A toy robot's wheel is a stack of card discs, 40 mm across, and card can't take the drive torque from the motor shaft: it crushes at about 3 MPa. Design the piece that carries up to 0.08 N·m, the motor's stall torque, from the shaft to the two M3 bolts that clamp the stack. The shaft is 5.4 mm across with two flats 3.7 mm apart; the bolts stand 16 mm apart, centred on the shaft, on a line square to the flats. The piece lies hidden in the middle layer, in a space 1.5 mm thick whose outer face is level with the shaft's end, which has a 0.3 mm chamfer; another layer centres the wheel. We need 6,000 a year.

With only 1.5 mm of thickness on the flats, the material decides this part. The chamfer leaves 1.2 mm of it in contact, so 80 N·mm presses on half of each flat, 1.97 × 1.2 mm, at a lever of about 1.3 mm. In a snug hole that is 30 N, or 13 MPa on average and 26 MPa at the flat's edge. PET bears about 55. With 0.1 mm of play in the hole, the shaft first turns about 1.5° and touches only along its edges. The PET yields a little there, until a strip 0.34 mm wide on each flat carries the torque: 22 N at a lever of 1.8 mm. That is a sixth of the half flat, so PET still holds. Sheet of 1.5 mm fills the space, and a blanking tool with ground punches for the holes cuts it in one stroke, so it needs no mould. A steel-rule die would be cheaper, but it holds only about 0.2 mm, too coarse for the shaft hole.

The shape follows the load: a plate 26 × 12 mm with round ends, long enough to take in both bolts. Each bolt then carries 80 / 16 = 5 N. The 3.2 mm bolt holes keep 3.4 mm of plastic to the ends and 4.5 mm to the shaft hole.

The shaft hole is 0.1 mm larger than the shaft, because another layer does the centring and a second tight fit would fight it. The price is a little backlash at each reversal.

CAD program (CadQuery, mm):

```python
"""Wheel hub."""

import cadquery as cq

CARD = 1.5  # thickness of a card layer, and so of the hub
BOLT_HOLE = 3.2
WHEEL_BOLTS = 16.0
HUB_L, HUB_W, HUB_PLAY = 26.0, 12.0, 0.1
SHAFT_D = 5.4
SHAFT_FLATS = 3.7


def shaft_section(tight=0.0):
    """The TT gearmotor's double-D shaft."""
    return (
        cq.Sketch()
        .circle((SHAFT_D - tight) / 2)
        .rect(SHAFT_FLATS - tight, SHAFT_D + 1, mode="i")
    )


shaft = cq.Workplane("XY").placeSketch(shaft_section(-HUB_PLAY)).extrude(CARD)

hub = (
    cq.Workplane("XY")
    .slot2D(HUB_L, HUB_W)
    .extrude(CARD)
    .faces(">Z")
    .workplane()
    .rarray(WHEEL_BOLTS, 1, 2, 1)
    .hole(BOLT_HOLE)
    .cut(shaft)
)

result = hub
```
